We need 20,000 a year of the wall between a servo motor's stator and its brake, sealed against coolant and carrying the bearing that locates the shaft (154 N radial, 220 N rearward). From its stator face, seen from the rear with x right and y up: the stator is a cross, 96 mm over flats 59 mm wide; M5 screws at (20, 43) and quarter turns seat at 32.5 mm; 3 mm pins enter 7 mm at (±45, 0); the winding, 82.3 mm across its rounded corners, with nine flats 39.65 mm from the axis (from 15 degrees), reaches 21 mm; a 40 x 12 mm bearing starts at 24.5 mm under a plate with three M3 screws (51 mm circle, from 60 degrees). At 39.5 mm, brake ears 77.9 mm across take three M4 screws (68 mm circle, from 30 degrees), and a housing bored 85 x 6 mm takes M4 screws at (-25, 42.5) and quarter turns; a 26.5 mm square socket with four M2.5 screws (21.5 mm square) and a bushed 14 mm hole for its leads sits on top, 47.4 mm above the axis, at x = -10, 23 mm back, an M4 earth lug ends inside, and plugged leads pass rearward.

One A380 die casting combines the wall, the hub and all the bosses. The floor is 3.5 mm thick. Behind the bearing a lip with a 33 mm bore takes the rearward 220 N. The hub's face lies 0.15 mm behind the bearing's front, so the plate always pinches the outer ring.

A single ring on the rear face does two jobs. Its 78 mm bore centres the brake, and its outside, 85 mm across with an O-ring groove, centres and seals the housing. The corners with the M5 and M4 holes are cored outside the sealed room. Under the socket the room reaches out to one corner for the leads, and two ribs there keep the socket's screw holes blind.

A curved window, 10 mm wide, lets leads through with their plugs on. It flares both ways so that no lead meets a sharp edge. The earth lug has a milled seat, which stays free of paint.

The part in build123d (millimetres):

```python
"""Rear shield. Z runs rearward from its stator face; places named *_AT count from the motor's front flange, 102.5 mm further forward."""

import functools
import math
from build123d import *

BODY = 96  # across the flats
FLAT = 59  # width of a flat, between two corner channels
SHIELD_AT = 102.5
HOUSING_AT = 142
SHIELD_LENGTH = HOUSING_AT - SHIELD_AT
CHANNEL_R = 7.5
BEVEL = 1.5  # on the long edges of front shield and stator
EDGE_R = 1.5  # on the long edges of the rear castings
SEAM = 0.4  # chamfer at each joint
TIE = (20, 43)  # place of a tie screw; the tie screws and the housing's screws repeat by quarter turns
HOUSING_SCREW = (-25, 42.5)
DOWEL = (45, 0)
DOWEL_D = 3
DOWEL_SET = 7
TIE_SEAT_AT = 135
TIE_POCKET = (14.8, 25.5, 38.6, 5.2)  # from x, to x, floor, corner radius
STOCK = 0.5  # on machined faces
DRAFT, DEEP_DRAFT, CORE_DRAFT, BOSS_DRAFT = 0.5, 1, 1.5, 3
CAST_R = 1.5
LEAD_IN = 0.5
RIB = 2.2
ROOM_D, RIB_TO = 84.4, 42.5  # the round room in each casting
CORNER_RING_R, CORNER_WALL, CORNER_R = 44, 1.5, 3.3  # each corner is cored outside the sealed room, from the stator face
SEAT_FLOOR, THREAD_FLOOR, CORED_HOLE_STOCK = 5.5, 7, 0.25  # metal under a screw's head, and for its thread
SOCKET_BAY = (-22.5, 41.5)  # under the power socket the room reaches out to this corner instead
SOCKET_RIB_R, SOCKET_RIB_Y, SOCKET_RIB_AT = 3, 43.3, 112  # two ribs keep its screws' holes blind
CLEARANCE = {2.5: 2.9, 3: 3.4, 4: 4.5, 5: 5.5}
TAP_DRILL = {2.5: 2.05, 3: 2.5, 4: 3.3, 5: 4.2, 6: 5, 10: 9, 16: 14.5}
DOWEL_DRILL, DOWEL_DRILLED = 2.85, 8.5
BODY_THREAD, BOSS_THREAD = (4, 12.5, 15), (4, 8.5, 10.5)  # size, tapped depth, drilled depth
FLANGE_THREAD = (2.5, 4.7, 5.4)
REAR_BEARING = (17, 40, 12, 24.4, 6.75)  # 6203
REAR_BEARING_AT = 127
SPACER_AT = REAR_BEARING_AT + REAR_BEARING[2]
KEEPER_CIRCLE = 51
KEEPER_THREAD = (3, 7, 8)
KEEPER_BOSS_D = 7
KEEPER_ANGLE = 60
KEEPER_PINCH = 0.15  # the outer ring stands proud by more than its width strays; the keeper's ears spring down onto their bosses
REAR_HUB_AT, REAR_HUB_D, REAR_WALL_AT, REAR_RIB_AT, SHAFT_WAY_D = REAR_BEARING_AT + KEEPER_PINCH, 47, 138.5, 131, 33
BOSS_D, BOSS_AT = 8, 128
EARTH_CIRCLE, EARTH_ANGLE, EARTH_AT, EARTH_FACE_D = 64, 210, 133, 12  # the lug's seat is spot-faced and stays bare
WINDOW_R, WINDOW_W, WINDOW_ANGLE, WINDOW_ARC = 32, 10, 100, 26  # in the wall under the power socket: leads pass it with their plugs on
PILOT_D, PILOT_BORE, PILOT_H, PILOT_PLAY = 85, 78, 5.5, 0.06
GROOVE_D = 82.6
GROOVE_W = 2
GROOVE_FROM = 1.5
BRAKE_CIRCLE = 68
BRAKE_ANGLE = 30
SEAT_Y = 47.4
POWER_AT = 125.5
POWER_X = -10
SOCKET_FLANGE = 26.5
SOCKET_HOLES = 21.5
LEAD_WAY_D = 14
BOTTOM = (Align.CENTER, Align.CENTER, Align.MIN)


def tan(angle):
    return math.tan(math.radians(angle))


def polar(radius, angle):
    return radius * math.cos(math.radians(angle)), radius * math.sin(math.radians(angle))


def around(point, count=4):
    """A point and its copies at even turns about the axis."""
    return [polar(math.hypot(*point), math.degrees(math.atan2(point[1], point[0])) + 360 * k / count) for k in range(count)]


def level(z, down=False):
    """The plane square to the shaft at z; a hole drilled from it runs against its normal."""
    return Plane((0, 0, z), x_dir=(1, 0, 0), z_dir=(0, 0, -1 if down else 1))


def spots(points, z, down=False):
    return [Pos(x, y) * level(z, down).location for x, y in points]


def section(points, rounded=(), radius=CAST_R):
    """Half section through (radius, z) points, to be revolved about Z; the corners listed by index are rounded."""
    with BuildSketch(Plane.XZ) as half:
        Polygon(*points, align=None)
        if rounded:
            fillet([half.vertices().sort_by_distance(points[k])[0] for k in rounded], radius)
    return half.sketch


@functools.cache
def blind_hole(d, depth, drill, drilled):
    """A tapped or reamed hole below z = 0, with its drill's run-on and point."""
    with BuildPart() as hole:
        revolve(section([(0, 0), (d / 2, 0), (d / 2, -depth), (drill / 2, -depth), (drill / 2, -drilled), (0, -drilled - drill / 2 / tan(59))]), Axis.Z)
    return hole.part


def tapped(d, depth, drilled):
    return blind_hole(d, depth, TAP_DRILL[d], drilled)


def drafted(sketch, start, end, angle, radius=0):
    """A body or core that narrows from start to end, or widens if the angle is negative; a radius rounds its edge at the end."""
    with BuildPart() as body:
        with BuildSketch(Plane.XY.offset(start)):
            add(sketch)
        extrude(amount=end - start)
        draft(body.faces().filter_by(Plane.XY, reverse=True), level(start, down=end < start), angle)
        if radius:
            fillet(body.edges().group_by(Axis.Z)[-1 if end > start else 0], radius)
    return body.part


def boss(d, height):
    """A round boss on z = 0, d across at its top, with a rounded root."""
    root = d / 2 + height * tan(BOSS_DRAFT)
    with BuildPart() as body:
        revolve(section([(0, -1), (root + 1.1, -1), (root + 1.1, 0), (root, 0), (d / 2, height), (0, height)], [3], 1), Axis.Z)
    return body.part


def rib(start, end, height):
    """A drafted rib on z = 0, along x."""
    with BuildPart() as body:
        with BuildSketch(Plane.YZ.offset(start)):
            Trapezoid(RIB + 2 * height * tan(BOSS_DRAFT), height, 90 - BOSS_DRAFT, align=(Align.CENTER, Align.MIN))
        extrude(amount=end - start)
    return body.part


TIES = around(TIE)
HOUSING_SCREWS = around(HOUSING_SCREW)
DOWELS = around(DOWEL, 2)
KEEPER_SCREWS = around(polar(KEEPER_CIRCLE / 2, KEEPER_ANGLE), 3)
BRAKE_SCREWS = around(polar(BRAKE_CIRCLE / 2, BRAKE_ANGLE), 3)
EARTH = polar(EARTH_CIRCLE / 2, EARTH_ANGLE)
FLANGE_SCREWS = around((SOCKET_HOLES / 2, SOCKET_HOLES / 2))


def body_outline(bevelled=False, inset=0):
    """The body's cross: four flats, with a channel at each corner for the mounting screws and their key."""
    with BuildSketch() as outline:
        Rectangle(BODY - 2 * inset, FLAT - 2 * inset)
        Rectangle(FLAT - 2 * inset, BODY - 2 * inset)
        fillet(outline.vertices().sort_by_distance((0, 0, 0))[:4], CHANNEL_R + inset)
        corners = outline.vertices().sort_by_distance((0, 0, 0))[-8:]
        chamfer(corners, BEVEL) if bevelled else fillet(corners, EDGE_R)
    return outline.sketch


def room_outline(socket_bay=False):
    with BuildSketch() as room:
        Circle(ROOM_D / 2)
        if socket_bay:
            Rectangle(-SOCKET_BAY[0], SOCKET_BAY[1], align=(Align.MAX, Align.MIN))
            fillet(room.vertices().filter_by_position(Axis.X, -BODY, -1), 1.8)
    return room.sketch


def corner_cores(screws, start, end, wall=CORNER_WALL):
    """A three-sided core in the corner of each of the screws."""
    top = BODY / 2 - wall
    tip = Vector(math.sqrt((CORNER_RING_R + CORNER_R) ** 2 - (top - CORNER_R) ** 2), top - CORNER_R)
    with BuildSketch() as corner:
        Rectangle(FLAT / 2 - wall, top, align=Align.MIN)
        Circle(CORNER_RING_R, mode=Mode.SUBTRACT)
        Polygon((0, 0), tip, (tip.X, BODY), (0, BODY), align=None, mode=Mode.SUBTRACT)
        fillet(corner.vertices().group_by(Axis.X)[-1], CORNER_R)
        with Locations(tip):
            Circle(CORNER_R)
    core = drafted(corner.sketch, start, end, DEEP_DRAFT, CAST_R / 2)
    if screws[0][0] < 0:
        core = core.mirror(Plane.YZ)
    return [core.rotate(Axis.Z, turn) for turn in range(0, 360, 90)]


def core_pins(points, drill, start, end):
    """Tapered pins that core holes for a drill to size."""
    with BuildSketch() as root:
        Circle(drill / 2 - CORED_HOLE_STOCK)
    pin = drafted(root.sketch, start, end, CORE_DRAFT if abs(end - start) < 3 * drill else DEEP_DRAFT)
    return [Pos(point) * pin for point in points]


def pocket_outline(left, right, floor, radius):
    with BuildSketch() as outline:
        with Locations((left, floor)):
            RectangleRounded(right - left, BODY / 4, radius, align=Align.MIN)
    return outline.sketch


def screw_pocket(pocket, seat, end):
    """The pocket for one screw's head, from its seat rearward."""
    return drafted(pocket_outline(*pocket), seat, end, -1)


def cast_pilot(face):
    """The pilot ring on a rear face, with its stock."""
    inner, outer, top, lean = PILOT_BORE / 2 - 0.3, PILOT_D / 2 + 0.3, face + PILOT_H + STOCK, PILOT_H * tan(BOSS_DRAFT)
    return section([(inner - lean, face + STOCK), (outer + lean, face + STOCK), (outer, top), (inner, top)])


def turned_pilot(face):
    """What the lathe takes from a rear face: it leaves the pilot, its lead-ins and its O-ring groove."""
    inner, outer, top, groove = PILOT_BORE / 2, (PILOT_D - PILOT_PLAY) / 2, face + PILOT_H, face + GROOVE_FROM
    return section([(0, face), (inner, face), (inner, top - LEAD_IN), (inner + LEAD_IN, top), (outer - LEAD_IN, top), (outer, top - LEAD_IN),
                    (outer, groove + GROOVE_W), (GROOVE_D / 2, groove + GROOVE_W), (GROOVE_D / 2, groove), (outer, groove), (outer, face),
                    (BODY, face), (BODY, top + 1), (0, top + 1)])


def joint_edge(part):
    """The outer edge of the joint face at z = 0."""
    return part.faces().filter_by(Plane.XY).filter_by_position(Axis.Z, -0.01, 0.01).sort_by(SortBy.AREA)[-1].outer_wire().edges()


def rear_shield_cores():
    return [drafted(room_outline(socket_bay=True), -STOCK, REAR_WALL_AT - SHIELD_AT, CORE_DRAFT, CAST_R / 2),
            *corner_cores(TIES, -STOCK, TIE_SEAT_AT - SHIELD_AT - SEAT_FLOOR), *corner_cores(HOUSING_SCREWS, -STOCK, SHIELD_LENGTH - THREAD_FLOOR)[1:]]


def lead_window():
    """The core for the window in the rear shield's wall; it flares to both sides, so that no lead meets a sharp edge."""
    front, back = REAR_WALL_AT - SHIELD_AT, SHIELD_LENGTH + STOCK
    with BuildLine() as middle:
        CenterArc((0, 0), WINDOW_R, WINDOW_ANGLE - WINDOW_ARC / 2, WINDOW_ARC)
    with BuildSketch() as outline:
        SlotArc(middle.edge(), WINDOW_W)
    return [drafted(outline.sketch, (front + back) / 2, face, -20) for face in (front, back)]


@functools.cache
def rear_shield_casting():
    end, wall, hub, floor = SHIELD_LENGTH + STOCK, REAR_WALL_AT - SHIELD_AT, REAR_HUB_AT - SHIELD_AT - STOCK, SPACER_AT - SHIELD_AT - STOCK
    seats, ribs = TIE_SEAT_AT - SHIELD_AT, REAR_WALL_AT + 1 - SOCKET_RIB_AT
    with BuildPart() as casting:
        add(drafted(body_outline(), -STOCK, end, DRAFT))
        chamfer(casting.edges().group_by(Axis.Z)[-1], SEAM + STOCK)
        revolve(cast_pilot(SHIELD_LENGTH), Axis.Z)
        with PolarLocations(0, 4):
            add(screw_pocket(TIE_POCKET, seats, end + PILOT_H + 1), mode=Mode.SUBTRACT)
        # Winding room, corners, ribs under the socket, and cored holes
        add(rear_shield_cores(), mode=Mode.SUBTRACT)
        with Locations(spots([(POWER_X + side * SOCKET_HOLES / 2, SOCKET_RIB_Y) for side in (-1, 1)], wall + 1, down=True)):
            Cone(SOCKET_RIB_R + ribs * tan(CORE_DRAFT), SOCKET_RIB_R, ribs, align=BOTTOM)
        add(core_pins(TIES, CLEARANCE[5], seats, seats - SEAT_FLOOR) + core_pins(HOUSING_SCREWS, TAP_DRILL[4], end, SHIELD_LENGTH - THREAD_FLOOR), mode=Mode.SUBTRACT)
        # Bearing hub, ribs, and bosses for keeper, brake and earth
        with Locations(level(wall, down=True)):
            add(boss(REAR_HUB_D, wall - hub))
        with Locations([Rot(Z=turn) * level(wall, down=True).location for turn in (30, 150, 270, 330)]):
            add(rib(REAR_HUB_D / 2 - 1, RIB_TO, REAR_WALL_AT - REAR_RIB_AT))
        with Locations(Rot(Z=EARTH_ANGLE) * level(wall, down=True).location):
            add(rib(REAR_HUB_D / 2 - 1, RIB_TO, REAR_WALL_AT - EARTH_AT - STOCK))
        with Locations(spots(KEEPER_SCREWS, wall, down=True)):
            add(boss(KEEPER_BOSS_D, wall - hub))
        with Locations(spots(BRAKE_SCREWS, wall, down=True)):
            add(boss(BOSS_D, REAR_WALL_AT - BOSS_AT))
        with Locations(spots([EARTH], wall, down=True)):
            add(boss(BOSS_D, REAR_WALL_AT - EARTH_AT + STOCK))
        add(lead_window(), mode=Mode.SUBTRACT)
        # Cored bore
        seat, way = REAR_BEARING[1] / 2 - 0.3, SHAFT_WAY_D / 2 - STOCK
        revolve(section([(0, hub), (seat, hub), (seat - 0.5, floor), (way, floor), (way - 0.3, end), (0, end)]), Axis.Z, mode=Mode.SUBTRACT)
    return casting.part


REAR_SEAT = [(r, at - SHIELD_AT) for r, at in [(REAR_BEARING[1] / 2 + LEAD_IN, REAR_HUB_AT), (REAR_BEARING[1] / 2, REAR_HUB_AT + LEAD_IN), (REAR_BEARING[1] / 2, SPACER_AT),
                                               (SHAFT_WAY_D / 2, SPACER_AT), (SHAFT_WAY_D / 2, HOUSING_AT + 1)]]
HUB_FACE_D = KEEPER_CIRCLE + KEEPER_BOSS_D + 2


def socket_seat(x, z):
    """The plane of a socket's seat on the top flat."""
    return Plane((x, SEAT_Y, z), x_dir=(0, 0, -1), z_dir=(0, 1, 0))


def flange_seat_outline():
    with BuildSketch() as outline:
        RectangleRounded(SOCKET_FLANGE + 1, SOCKET_FLANGE + 1, 3.5)
    return outline.sketch


seat = socket_seat(POWER_X, POWER_AT - SHIELD_AT)
with BuildPart() as shield:
    add(rear_shield_casting())
    # Turned: stator joint, hub face and bearing seat; then the rear face with its pilot
    revolve(section([(0, -1), (BODY, -1), (BODY, 0), (HUB_FACE_D / 2, 0), (HUB_FACE_D / 2, REAR_SEAT[0][1]), *REAR_SEAT, (0, REAR_SEAT[-1][1])]), Axis.Z, mode=Mode.SUBTRACT)
    revolve(turned_pilot(SHIELD_LENGTH), Axis.Z, mode=Mode.SUBTRACT)
    chamfer(joint_edge(shield), SEAM)
    with Locations(spots(TIES, 0, down=True)):
        Hole(CLEARANCE[5] / 2, SHIELD_LENGTH)
    with Locations(spots(DOWELS, 0, down=True)):
        add(blind_hole(DOWEL_D, DOWEL_SET, DOWEL_DRILL, DOWEL_DRILLED), mode=Mode.SUBTRACT)
    with Locations(spots(KEEPER_SCREWS, REAR_HUB_AT - SHIELD_AT, down=True)):
        add(tapped(*KEEPER_THREAD), mode=Mode.SUBTRACT)
    with Locations(spots([EARTH], EARTH_AT - SHIELD_AT - 1, down=True)):
        CounterBoreHole(4 / 2, EARTH_FACE_D / 2, 1, SHIELD_LENGTH)  # M4, through
    with Locations(spots(HOUSING_SCREWS, SHIELD_LENGTH)):
        add(tapped(*BODY_THREAD), mode=Mode.SUBTRACT)
    with Locations(spots(BRAKE_SCREWS, SHIELD_LENGTH)):
        add(tapped(*BOSS_THREAD), mode=Mode.SUBTRACT)
    # Seat of the power socket
    with BuildSketch(seat):
        add(flange_seat_outline())
    extrude(amount=1, mode=Mode.SUBTRACT)
    with Locations(seat):
        Hole(LEAD_WAY_D / 2, SEAT_Y / 4)
        with Locations(FLANGE_SCREWS):
            add(tapped(*FLANGE_THREAD), mode=Mode.SUBTRACT)

result = shield.part
```
